- Outboard control surface of a drone's right wing; it steers pitch and roll.
- Datum: the hinge line in the wing's top skin, with x outward from the aircraft's middle.
- Its bay runs from x 555 to a wing face at x 951. The next elevon ends at x 554.
- It continues the wing's flat faces to a trailing edge 3 mm thick. Depth behind the hinge: 66 mm inboard, 36 mm outboard. Thickness at the hinge: 19 and 12 mm.
- The wing's upright rear face stands 0.4 mm ahead of the hinge line. Travel is 20° each way, on adhesive hinge tape.
- A control horn at x 620 has a foot of 36 × 29 × 2 mm, from 13 to 42 mm behind the hinge. The foot's upper face lies 15 mm below the hinge, in a plane that rises 5.7° to the rear.
- Air load: 0.24 N m about the hinge at 50 m/s.
- Rain, oil; 200 a year.

Weight behind the hinge costs balance, and the load is only 0.24 N m. A solid moulding of bead foam under polyester film is enough, and it needs no spar or ribs.

It runs from x 556 to 949, which leaves 2 mm to each neighbour. Its nose stands 0.4 mm behind the hinge line, so the whole gap is 0.8 mm and the tape bridges it.

As the elevon turns down, the lower part of its nose swings toward the wing. A bevel of 24° clears the 20° of travel, with 6° left before the faces meet: at 24° they stand parallel, and the gap still parts them until about 26°.

The horn's foot gets a flat seat sunk into the underside, roughly as deep as the foot is thick, so that little of it stands in the airstream. The seat's floor is 0.2 mm larger than the foot on each side, and its walls lean 11° so that it leaves the mould.

The model, in build123d:

```python
"""Outer elevon right, drawn in the aircraft's frame: X outward from the middle, Y forward, Z up from the wing's chord plane.

Along the elevon the hinge line runs from (556, 167.6, 9.1) to (949, 192.1, 5.7).
"""

import math
from build123d import *

RIGHT = 1
UPPER, LOWER = 1, -1
AHEAD = (0, 1, 0)
HALF_SPAN = 1000
ROOT_LE, ROOT_CHORD = 745, 720
TIP_LE, TIP_CHORD = 378, 215
TRAILING_EDGE = 3
SECTION = {  # Bezier points in chords; both faces run on flat to the trailing edge
    UPPER: [(0, 0), (0, 0.037), (0.12, 0.105), (0.35, 0.113), (0.6, 0.046), (0.8, 0.023)],
    LOWER: [(0, 0), (0, 0.04), (0.12, 0.044), (0.4, 0.055), (0.64, 0.045), (0.8, 0.025)],
}
HINGE_AT = 0.85
ELEVON_SPANS = {"inner": (114, 555), "outer": (555, 950)}
END_GAP, HINGE_GAP = 1, 0.4
BEVEL = 24
HORN_X = {"inner": 330, "outer": 620}
HORN_SEAT, HORN_FOOT = {"inner": -22, "outer": -15}, ((-18, 18), (-42, -13))
LINK = 150
HOLDER_Z = -10.2
HOLDER_PLATE = 2


def prism(points, z0, z1, r=0, draft=0):
    """An upright prism, as a tool for cuts."""
    turn = sum(a[0] * b[1] - a[1] * b[0] for a, b in zip(points, points[1:] + points[:1]))
    with BuildPart() as part:
        with BuildSketch(Plane.XY.offset(z0)) as plan:
            Polygon(*(points if turn > 0 else points[::-1]), align=None)
            if r:
                fillet(plan.vertices(), r)
        extrude(amount=z1 - z0, taper=draft)
    return part.part


def slab(xs, ys, z0, z1, r=0, draft=0):
    return prism([(xs[0], ys[0]), (xs[1], ys[0]), (xs[1], ys[1]), (xs[0], ys[1])], z0, z1, r, draft)


def chord(x):
    return ROOT_CHORD + (TIP_CHORD - ROOT_CHORD) * abs(x) / HALF_SPAN


def station(x, share):
    """Y of the point that lies this share of the chord behind the leading edge."""
    return ROOT_LE + (TIP_LE - ROOT_LE) * abs(x) / HALF_SPAN - share * chord(x)


def poles(x, side, depth=0):
    """(Y, Z) of one face's Bezier points and of its trailing edge, depth under the surface."""
    points = []
    for k, (share, high) in enumerate([*SECTION[side], (1, 0)]):
        y, z = station(x, share), high * chord(x) + (TRAILING_EDGE / 2 if k > 3 else 0) - depth
        if depth < 0 and k < 2:
            y, z = y - depth, z * k
        points.append((y, side * z))
    return points


def surface(x, y, side, depth=0):
    """Z of the upper or lower face."""
    *curve, tail = poles(x, side, depth)
    if y < curve[-1][0]:
        return tail[1] + (curve[-1][1] - tail[1]) * (y - tail[0]) / (curve[-1][0] - tail[0])
    low, high = 0, 1
    for _ in range(40):
        t = (low + high) / 2
        here = [sum(math.comb(5, k) * t**k * (1 - t) ** (5 - k) * p[i] for k, p in enumerate(curve)) for i in (0, 1)]
        low, high = (t, high) if here[0] > y else (low, t)
    return here[1]


def hinge_point(x):
    y = station(x, HINGE_AT)
    return Vector(x, y, surface(x, y, UPPER))


def hinge_axis(hand):
    return (hinge_point(hand * HALF_SPAN) - hinge_point(0)).normalized()


def link_dip(which):
    """How far the line from an elevon's hinge to its servo's shaft falls, in degrees."""
    start = hinge_point(HORN_X[which])
    shaft_z = surface(start.X, start.Y + LINK, LOWER) + HOLDER_PLATE - HOLDER_Z + 0.5
    return math.degrees(math.asin((start.Z - shaft_z) / LINK))


def linkage(hand, which):
    """The frame of an elevon's linkage: x along the hinge toward the right, y from the hinge to the servo's shaft."""
    axis = hinge_axis(hand) * hand
    level = Plane(hinge_point(hand * HORN_X[which]), x_dir=axis, z_dir=axis.cross(Vector(AHEAD)))
    return level.location * Rot(-link_dip(which), 0, 0)


def elevon_section(x):
    """(Y, Z) of an elevon's corners: top of the nose, trailing edge above and below, foot of the bevel."""
    nose, tail = station(x, HINGE_AT) - HINGE_GAP, station(x, 1)
    top, slope = surface(x, nose, UPPER), math.tan(math.radians(BEVEL))
    share, high = SECTION[LOWER][-1]
    drop = (top - surface(x, nose, LOWER)) / (1 + slope * high / (1 - share))
    return [(nose, top), (tail, TRAILING_EDGE / 2), (tail, -TRAILING_EDGE / 2), (nose - drop * slope, top - drop)]


def horn_seat(hand, which):
    """The flat in an elevon's underside that takes the horn's foot."""
    return linkage(hand, which) * slab(*[(a - 1.2, b + 1.2) for a, b in HORN_FOOT], HORN_SEAT[which] - 5, HORN_SEAT[which], 5, 11)


hand = RIGHT
which = "outer"

inner, outer = ELEVON_SPANS[which]
with BuildPart() as elevon:
    for x in (inner + END_GAP, outer - END_GAP):
        with BuildSketch(Plane.YZ.offset(hand * x)):
            Polygon(*elevon_section(x), align=None)
    loft(ruled=True)
    add(horn_seat(hand, which), mode=Mode.SUBTRACT)

result = elevon.part
```
